A motor shaft of 5 mm, with a flat 2 mm from its axis, must turn a small hanger in line with itself at up to 200 rpm and 0.2 N m, and show an optical sensor one mark a turn. With z up from the hanger's top face, the shaft comes down to z 6 from a shelf at z 18; the hanger has M2 threads 10.5 and 20 mm from the axis, on one radius, and a jewel setting on the axis, 4.98 mm across, that stands up to z 2 and centres it. The sensor's gap is 5 mm high, centred at z 1, and runs from radius 23 to its floor at radius 30; 120 parts a year, indoors.

Shaft and jewel setting must share one axis, and the simplest way is one 5 mm bore reamed right through. A turned part in free-cutting brass gives that bore, with a 0.5 mm lead-in at each end.

The disc is 56 mm across and 2 thick. Its rim runs 2 mm short of the sensor's floor, with 1.5 mm of air above and below. One slot, 2.5 wide and 6 deep from the rim, is the mark.

The hub is 14 mm across and reaches z 16, so it grips 10 mm of shaft and stays 2 mm below the shelf. An M3 set screw at z 11 bears on the flat, with 4.5 mm of wall for its thread. Two 2.4 mm holes take the hanger's M2 screws; they are loose because the jewel setting does the centring.

The part in CadQuery (millimetres):

```python
"""Slotted wheel."""

import cadquery as cq

CLEAR = {2: 2.4, 3: 3.4, 4: 4.5, 5: 5.5, 6: 6.6}
LEAD_IN = 0.5
MOTOR_SHAFT = 5
WHEEL_D = 56
WHEEL_T = 2
HUB_D = 14
HUB_H = 16
WHEEL_SLOT = (6, 2.5)
SET_SCREW_Z = 11
HANGER_HOLES = [(10.5, 0), (20, 0)]


def turned(outline):
    """Revolves an outline of (diameter, z) about z."""
    return (
        cq.Workplane("XZ")
        .polyline([(d / 2, z) for d, z in outline])
        .close()
        .revolve(360, (0, 0, 0), (0, 1, 0))
    )


wheel = turned([(MOTOR_SHAFT + 2 * LEAD_IN, 0), (WHEEL_D, 0), (WHEEL_D, WHEEL_T), (HUB_D, WHEEL_T), (HUB_D, HUB_H - LEAD_IN), (HUB_D - 2 * LEAD_IN, HUB_H),
                (MOTOR_SHAFT + 2 * LEAD_IN, HUB_H), (MOTOR_SHAFT, HUB_H - LEAD_IN), (MOTOR_SHAFT, LEAD_IN)])

hanger_holes = cq.Workplane("XY").pushPoints(HANGER_HOLES).circle(CLEAR[2] / 2).extrude(WHEEL_T)
set_screw_hole = cq.Workplane("XZ").center(0, SET_SCREW_Z).circle(3 / 2).extrude(HUB_D / 2)
slot = (
    cq.Workplane("XY")
    .center(0, WHEEL_D / 2)
    .slot2D(2 * WHEEL_SLOT[0], WHEEL_SLOT[1], 90)
    .extrude(WHEEL_T)
)

result = wheel.cut(hanger_holes).cut(set_screw_hole).cut(slot)
```
